This part carries 7 kg of electrical units above a motor in a vehicle's hull. From the vehicle's centre (x right, y rearward, mm), it rests on four lugs with M8 threads at x ±210, y 300 and 560. Frame rails stand at x ±232, and y below 250 stays free for lifting out batteries.

Units by centre, with M5 screws to each side in x:
- motor controller −108/465, ±107, each at y ±60
- contactor 120/398, ±67
- line contactor 130/510, ±57
- fuse box 105/622, ±112
- converters −105/298 and −108/622, ±82
- safety relay −140/361, ±57

A circuit board centred at 125/312 has M3 points at ±55/±40 and 0/±16. A partition hangs beneath from M5 points at ±110/411. The units' screws reach 7 mm below their feet. Shocks reach 3 g, in filtered air. Twenty a year.

Nobody can hold a nut above the motor, so every unit must screw in from above. That settles the thickness: 8 mm of plate takes the full 7 mm of an M5 screw in its own thread.

Strength is no issue. The units' 7 kg and the plate's own 3.9 kg at 3 g are 321 N; spread over the 420 mm between the lugs this bends the plate by 17 N m, or about 4 MPa.

The plate is flat, 452 × 400 mm with 10 mm corners. It stays 6 mm clear of each rail, and its front edge at y 260 leaves the batteries their way out. In aluminium 5052 it weighs 3.9 kg, about a third of the same plate in steel, and in filtered air it needs no paint.

The outline and four 9 mm holes for the lugs' screws are laser-cut. The 18 M5 and six M3 holes are drilled and tapped, which gives cleaner threads than a cut edge. At 20 a year a new layout costs only a new drilling program.

The part in CadQuery (millimetres):

```python
"""Equipment deck, the rear one of two. Here y points forward, so the y values given above are negative; z = 0 is the underside."""

import cadquery as cq

BOTH = (-1, 1)
CLEAR = {3: 3.4, 4: 4.5, 5: 5.5, 6: 6.6, 8: 9, 10: 11, 12: 13}  # clearance holes for metric screws
BRACKET_T = 3
BATTERY = (175, 210, 420)
BATTERY_TRAY = (BATTERY[0] / 2 + 3, 2 * BATTERY[1] + 3)  # from its middle to its rims
LUG_SCREW_X, DECK_LUG_Y = 210, (300, 560)
DECK_X, DECK_Y, DECK_T = 226, (260, 660), 8  # the batteries lift out past the front edge
PARTITION_Y = BATTERY_TRAY[1] + BRACKET_T
PARTITION_TOP_AT = (110, PARTITION_Y - 15)
BOARD_AT = (125, -312)
BOARD_HOLES = [(x, v * y) for x, y in ((-55, 40), (0, 16), (55, 40)) for v in BOTH]
UNITS = {  # length, width, height, cooling fins, columns and rows of plugs
    "Motor controller": (200, 150, 70, 9, (4, 2)), "Contactor": (120, 60, 70, 0, (3, 2)), "Line contactor": (100, 60, 70, 0, (3, 1)),
    "Fuse box": (210, 70, 40, 0, (7, 2)), "Converter 24 V": (150, 70, 40, 5, (3, 1)), "Converter 12 V": (150, 70, 40, 5, (2, 1)),
    "Safety relay": (100, 45, 75, 0, (4, 2)), "Stop receiver": (100, 60, 30, 0, (2, 1)), "Inertial sensor": (50, 45, 25, 0, (2, 1)),
    "Head junction": (120, 60, 40, 0, (4, 1)), "Fan controller": (120, 60, 30, 0, (4, 2)),
    "Computer": (130, 118, 58, 0, (5, 4)), "Radio": (130, 80, 30, 5, (2, 1)), "Satellite receiver": (130, 60, 30, 0, (2, 1))}
ON_DECK = {  # the rear deck and the front one
    -1: {"Motor controller": [(-108, -465)], "Contactor": [(120, -398)], "Line contactor": [(130, -510)], "Fuse box": [(105, -622)],
         "Converter 24 V": [(-105, -298)], "Converter 12 V": [(-108, -622)], "Safety relay": [(-140, -361)]},
    1: {"Motor controller": [(108, 450)], "Stop receiver": [(120, 627)], "Inertial sensor": [(140, 349)], "Head junction": [(120, 293)],
        "Fan controller": [(120, 561)]}}


def unit_screws(name):
    """Where a bought unit's flanges are screwed down."""
    length, width = UNITS[name][:2]
    return [(s * (length / 2 + 7), y) for s in BOTH for y in ((15 - width / 2, width / 2 - 15) if width > 100 else (0,))]


def screw_pattern(layout):
    return [(x + u, y + v) for name, places in layout.items() for x, y in places for u, v in unit_screws(name)]


def deck_plate(s):
    """The rear one for s = -1, the front one for 1."""
    return (
        cq.Workplane("XY")
        .moveTo(0, s * (DECK_Y[0] + DECK_Y[1]) / 2)
        .rect(2 * DECK_X, DECK_Y[1] - DECK_Y[0])
        .extrude(DECK_T)
        .edges("|Z")
        .fillet(10)
        .faces(">Z")
        .workplane(origin=(0, 0, 0))
        .pushPoints([(u * LUG_SCREW_X, s * y) for u in BOTH for y in DECK_LUG_Y])
        .hole(CLEAR[8])
        .pushPoints([*screw_pattern(ON_DECK[s]), *[(u * PARTITION_TOP_AT[0], s * PARTITION_TOP_AT[1]) for u in BOTH]])
        .hole(5)
    )


plate = (
    deck_plate(-1)
    .pushPoints([(BOARD_AT[0] + u, BOARD_AT[1] + v) for u, v in BOARD_HOLES])
    .hole(3)
)

result = plate
```
